- Gives the final drive's gear case a flat, stiff footing on the side of a small tracked robot's hull. The hull's side is 3 mm steel.
- Datum: the reducer's axis, x to the rear, z up, in mm. Hull floor at z −49, rear wall at x 76.5, sprocket axis at (74.5, −43).
- The case's flange is 8 thick, with 9 mm holes at (0, 65), (−56.3, 32.5), (−56.3, −32.5), (0, −77) and (66.7, 38.5).
- The reducer passes through from outside. It is 80 wide and reaches 40 down and 52 up, along a line that leans 4° to the rear. A round boss of 83.6 on the case centres in the same opening.
- At peak the track pulls with 3,140 N, 99 mm outboard of the hull's side.
- Mud, water and grit. 240 a year, for left and right sides.

The thin hull side cannot hold threads or stay flat after welding, so the footing is a separate S355 plate, 7 mm thick. It is laser-cut from 8 mm plate, welded on, then faced to 7 mm and tapped in the finished hull.

The pull acts 92 mm outside the faced surface: 3,140 N × 0.092 m = 289 N m. If the rearmost screw alone held this about the plate's front edge, 141 mm away, it would carry 2 kN. An M8 thread through 7 mm of S355 takes that.

The outline is a disc of 74 mm radius with two ears for the outer screws. It crosses the floor line and ends close to the rear wall, so the moment runs into both. One screw lies below the floor line, beyond the hull's side.

The 96 x 84 mm window gives the reducer 2 mm on every side and 1.2 mm at its corners, and the boss 0.2 mm at the sides and below. Nearly 7 mm of plate remains between the window and the top screw hole. All holes go through, so one plate fits either side.

CAD program (build123d, mm):

```python
"""Drive seat. x to the rear, y up (the brief's z), z through the plate; the reducer's axis is at (285.5, 137)."""

import math
from build123d import *

SPROCKET_AT = (360, 94)
DRIVE_MODULE, PINION_TEETH, GEAR_TEETH, DRIVE_ANGLE = 2, 39, 47, 150
DRIVE_CENTRES = DRIVE_MODULE * (PINION_TEETH + GEAR_TEETH) / 2
DRIVE_SEAT_T, WINDOW_PLAY = 7, 2
FLANGE_R = 74
FLANGE_EDGE = 9
FLANGE_EAR = (77, 120)
REDUCER_D = 80
MOTOR_ANGLE = 86
MOTOR_FOOT = 52
DOWN = (Align.CENTER, Align.CENTER, Align.MAX)


def polar(r, angle, centre=(0, 0)):
    return (centre[0] + r * math.cos(math.radians(angle)), centre[1] + r * math.sin(math.radians(angle)))


def spots(points, z=0, frame=Location()):
    return [frame * Pos(*p, z) for p in points]


def outline(points, plane=Plane.XY):
    """A closed figure. A third number rounds that corner, or chamfers it if negative."""
    corners = []
    for before, point, after in zip(points[-1:] + points[:-1], points, points[1:] + points[:1]):
        at, size = Vector(point[:2]), point[2] if len(point) > 2 else 0
        back, ahead = (Vector(before[:2]) - at).normalized(), (Vector(after[:2]) - at).normalized()
        half = math.radians(back.get_angle(ahead)) / 2
        leg = size / math.tan(half) if size > 0 else -size
        crown = at + (back + ahead).normalized() * (size / math.sin(half) - size) if size > 0 else None
        corners.append((at + back * leg, crown, at + ahead * leg))
    with BuildSketch(plane) as sketch:
        with BuildLine():
            for (start, crown, end), following in zip(corners, corners[1:] + corners[:1]):
                if crown is not None:
                    ThreePointArc(start, crown, end)
                elif start != end:
                    Line(start, end)
                if (following[0] - end).length > 1e-6:
                    Line(end, following[0])
        make_face()
    return sketch.sketch


def oblong(x0, x1, y0, y1, corner=0, plane=Plane.XY):
    return outline([(x0, y0, corner), (x1, y0, corner), (x1, y1, corner), (x0, y1, corner)], plane)


def belted(circles, plane=Plane.XY):
    """The figure that a belt makes round circles (x, y, r), listed anticlockwise."""
    with BuildSketch(plane) as sketch:
        Polygon(*[polar(c[2], normal, c) for a, b, normal in tangents(circles) for c in (a, b)], align=None)
        for x, y, r in circles:
            with Locations((x, y)):
                Circle(r)
    return sketch.sketch


def tangents(circles):
    return [(a, b, math.degrees(math.atan2(b[1] - a[1], b[0] - a[0]) - math.acos((a[2] - b[2]) / math.dist(a[:2], b[:2])))) for a, b in zip(circles, circles[1:] + circles[:1])]


def holes(d, depth, places):
    """Drills the part being built; each place stands on the face, its z pointing out."""
    with Locations(*places):
        Cylinder(d / 2, depth, align=DOWN, mode=Mode.SUBTRACT)


PINION_AT = polar(DRIVE_CENTRES, DRIVE_ANGLE, SPROCKET_AT)
CASE_ON_FRAME = Pos(*SPROCKET_AT) * Rot(0, 0, DRIVE_ANGLE)
MOTOR_ON_SIDE = Pos(*PINION_AT) * Rot(0, 0, MOTOR_ANGLE)
FLANGE_EARS = [polar(FLANGE_EAR[0], s * FLANGE_EAR[1], (DRIVE_CENTRES, 0)) for s in (-1, 1)]
FLANGE_SCREWS = [polar(FLANGE_R - FLANGE_EDGE, a, (DRIVE_CENTRES, 0)) for a in (-60, 0, 60)] + FLANGE_EARS


def drive_window():
    """The way for the reducer, without its motor, through the hull's side."""
    half = REDUCER_D / 2 + WINDOW_PLAY
    return oblong(-half, MOTOR_FOOT + WINDOW_PLAY, -half, half, 4, Plane(MOTOR_ON_SIDE))


FLANGE_OUTLINE = [(*FLANGE_EARS[0], FLANGE_EDGE), (DRIVE_CENTRES, 0, FLANGE_R), (*FLANGE_EARS[1], FLANGE_EDGE)]

with BuildPart() as seat:
    for lobe in (FLANGE_OUTLINE[:2], FLANGE_OUTLINE[1:]):
        extrude(belted(lobe, Plane(CASE_ON_FRAME)), amount=DRIVE_SEAT_T)
    extrude(drive_window(), amount=DRIVE_SEAT_T, mode=Mode.SUBTRACT)
    holes(8, DRIVE_SEAT_T, spots(FLANGE_SCREWS, DRIVE_SEAT_T, CASE_ON_FRAME))

result = seat.part
```
